- Closes the sealed battery and motor housing of a pool robot, at 2 m depth (20 kPa). Its air is the robot's float and should lie high.
- Datum: centre of the housing's rim face; x to the nose.
- Rim: 249 x 157 mm; a 3 mm seal cord lies in its groove. Screws of 3.5 mm at x ±28 and ±84, y ±73.5, and at x ±119.5, y ±47. Four more at x ±56, y ±73.5 hang the unit in the robot.
- On top, at 39 mm: a window with a 71 x 33 mm flange, centred at x 4.5, on an O-ring and six screws from inside; a button at x -14; an M8 charge socket with a flat at x -44, inside a 17 mm collar up to 45 mm for its cap.
- Beneath: a 72 x 48 mm lamp board, centred at x 9, its top at 30.6 mm.
- Over the middle the roof leaves 42 mm, but for an opening 30 mm wide from x -59 to 43, into which the window and the collar rise; it slopes down toward the sides and ends.
- Lithium cells inside; 20,000 a year.

Lithium cells call for a flame-retardant plastic, and a sealing face for a stiff one: PBT-GF30 V0, moulded, 4.4 mm thick.

From a flat flange the lid rises as a dome to 39 mm. That puts about 0.6 l of air at the top of the robot. Its sloping sides are stiffer than a flat cover. The top panel of 124 × 100 mm sees about 0.4 × 0.02 × 100² / 4.4² = 4 MPa at 2 m, before the openings raise it.

Pressure pushes the flange onto the cord; the twelve screws give the first squeeze. A 3 mm spigot inside the rim centres the lid.

The top carries its own O-ring groove, 1.15 mm deep, and a low rim that places the window. The window's screw holes lie inside that O-ring, so they need no seals. Four posts hang the lamp board, and a small peg holds the cap's strap.

The model, in CadQuery:

```python
"""Lid. Its rim face lies at z = 134, with x = 0 in the housing's middle. WINDOW, PANEL_SCREWS, PORT_X, STRAP_PEG_X, BUTTON_X and LAMP_X
are measured from the robot's middle, 3 mm nearer the nose."""

import math
import cadquery as cq

MID = -3
SLIM_DRAFT = math.tan(math.radians(0.6))  # on ribs and in bores
COVE = 2.2
RIB_COVE = 1
BEZEL_FOOT = 176
WINDOW = (-32, 35, 14.5)
PORT_X = -47
PORT_CAP_TOP = 181
PORT_CAP_T = 2
COLLAR_BORE, COLLAR_D = 17, 21  # the cap plugs into a collar round the charge socket
STRAP_PEG_X = -63.2
STRAP_PEG_D = 2.4
SOCKET_D = 8
SOCKET_FLAT = 3.4
BUTTON_X = -17
PANEL_FLANGE = 2
PANEL_GROOVE_W = 2
PANEL_GROOVE_DEPTH = 1.15
PANEL_SCREWS = [(x, y) for x in (-27.6, -3, 30.4) for y in (-9.6, 9.6)]
BOX_L = 224
BOX_W = 132
BOX_R = 14
BOX_TOP = 134
BOX_WALL = 4.4
FLANGE = 12.5
LID_T = 4.4
LID_SCREWS = [(x, y) for x in (-84, -28, 28, 84) for y in (-73.5, 73.5)] + [(x, y) for x in (-119.5, 119.5) for y in (-47, 47)]
UNIT_SCREWS = [(x, y) for x in (-56, 56) for y in (-73.5, 73.5)]
DOME_TOP = 173  # the air under the lid's dome is the robot's float: high over the sinkers, it keeps the wheels down
DOME = {BOX_TOP: (0, 200, 124, 22), 159: (-1, 178, 116, 36), DOME_TOP: (-3, 124, 100, 26)}  # at each z: middle, length, width, corner
BOARD_T = 1.6
LAMP_X = 6
LAMP_Z = 163
LAMP_SCREWS = [(x, y) for x in (-31, 31) for y in (-19, 19)]


def drafted(sketch, z0, z1, degrees=1.0):
    """A sketch standing on z0 and narrowing toward z1."""
    return cq.Workplane("XY", origin=(0, 0, z0)).placeSketch(sketch).extrude(z1 - z0, taper=degrees)


def oblong(length, width, corner, x=0.0, y=0.0):
    return cq.Sketch().rect(length, width).vertices().fillet(corner).moved(cq.Location((x, y, 0)))


def block(x0, x1, y0, y1, z0, z1, draft=0.0):
    """A box whose sides lean in by draft from z0 to z1."""
    outline = cq.Sketch().rect(x1 - x0, y1 - y0).moved(cq.Location(((x0 + x1) / 2, (y0 + y1) / 2, 0)))
    return drafted(outline, z0, z1, math.degrees(math.atan(draft)))


def posts(points, z0, z1, d):
    """Round posts or core pins of diameter d at z0, narrowing toward z1."""
    height = abs(z1 - z0)
    cone = cq.Solid.makeCone(d / 2, d / 2 - SLIM_DRAFT * height, height, cq.Vector(0, 0, z0), cq.Vector(0, 0, z1 - z0))
    return cq.Workplane("XY").pushPoints(points).eachpoint(lambda loc: cone.moved(loc))


def window_outline(shrink):
    tail, nose, half = WINDOW[0] + shrink, WINDOW[1] - shrink, WINDOW[2] - shrink
    return oblong(nose - tail, 2 * half, max(3 - shrink, 0.8), (tail + nose) / 2)


def panel_seal_line(grow):
    tail, nose, half = WINDOW
    return oblong(nose - tail + 2 * grow, 2 * (half + grow), 5 + grow, (tail + nose) / 2)


def box_outline(grow):
    return oblong(BOX_L + 2 * grow, BOX_W + 2 * grow, BOX_R + grow)


def dome(wall):
    """Its sections, less a wall that is measured square to each slope."""
    foot, knee, top = DOME
    rings = []
    for (middle, length, width, corner), z, along, across in zip(DOME.values(), (foot, knee - 0.65 * wall, top - wall), (1.09, 0.8, 0.25), (1.01, 0.9, 0.58)):
        ring = oblong(length - 2 * along * wall, width - 2 * across * wall, corner - 0.6 * wall, middle)
        rings.append(ring.moved(cq.Location((0, 0, z))))
    body = cq.Workplane("XY").placeSketch(*rings).loft(ruled=True, clean=False)
    return (
        body.edges()
        .filter(lambda e: e.BoundingBox().zlen < 0.1 and e.Center().z > foot + 1)
        .fillet(COVE + LID_T - wall)
    )


top, ceiling, collar = DOME_TOP, DOME_TOP - LID_T, PORT_CAP_TOP - PORT_CAP_T
roof = (-MID, 0, 0)  # shifts what is measured from the robot's middle
lamp_screws = [(LAMP_X - MID + x, y) for x, y in LAMP_SCREWS]
port = [(PORT_X, 0)]
socket_hole = posts(port, ceiling, top, SOCKET_D + 0.3).intersect(
    block(PORT_X - 6, PORT_X + SOCKET_FLAT + 0.15, -6, 6, ceiling, top, SLIM_DRAFT)
)
rim = drafted(window_outline(-PANEL_FLANGE - 1.8), top, top + 1.2).cut(
    drafted(window_outline(-PANEL_FLANGE - 0.2), top + 1.2, top)
)
groove = drafted(panel_seal_line(PANEL_GROOVE_W / 2), top, top - PANEL_GROOVE_DEPTH, 0).cut(
    drafted(panel_seal_line(-PANEL_GROOVE_W / 2), top, top - PANEL_GROOVE_DEPTH, 0)
)

lid = (
    drafted(box_outline(FLANGE), BOX_TOP, BOX_TOP + LID_T)
    .union(drafted(box_outline(-BOX_WALL - 0.3), BOX_TOP, BOX_TOP - 3))  # spigot
    .union(dome(0))
)
# the dome's foot on the flange
lid = lid.edges(
    cq.selectors.BoxSelector((-102, -64, BOX_TOP + LID_T - 0.1), (102, 64, BOX_TOP + LID_T + 0.1))
).fillet(COVE)
lid = (
    lid.cut(dome(LID_T))
    .cut(drafted(box_outline(-BOX_WALL - 2.7), BOX_TOP - 3, BOX_TOP))
    .union(posts(port, top, collar, COLLAR_D).cut(posts(port, collar, top, COLLAR_BORE)).translate(roof))
    .union(posts(lamp_screws, ceiling, LAMP_Z + BOARD_T, 6.2))
)
# the feet of the collar and of the lamp's posts
lid = (
    lid.edges("%CIRCLE")
    .filter(lambda e: e.IsClosed() and ceiling - 0.1 < e.Center().z < top + 0.1)
    .fillet(RIB_COVE)
)
lid = (
    lid.union(posts([(STRAP_PEG_X, 0)], top - 1, BEZEL_FOOT - 0.2, STRAP_PEG_D).translate(roof))
    .union(rim.intersect(block(WINDOW[0] + 2, 50, -30, 30, top, top + 2)).translate(roof))  # places the control panel
    .cut(groove.translate(roof))
    .cut(posts(lamp_screws, LAMP_Z, top - 1.4, 2.45))
    .cut(posts(LID_SCREWS + UNIT_SCREWS, BOX_TOP, BOX_TOP + LID_T, 3.9))
    .cut(socket_hole.translate(roof))
    .cut(posts([(BUTTON_X, 0)], ceiling, top, 7).translate(roof))
    .cut(drafted(oblong(30, 11, 2, 15), ceiling, top).translate(roof))
    .cut(posts(PANEL_SCREWS, ceiling, top, 2.6).translate(roof))
)

result = lid
```
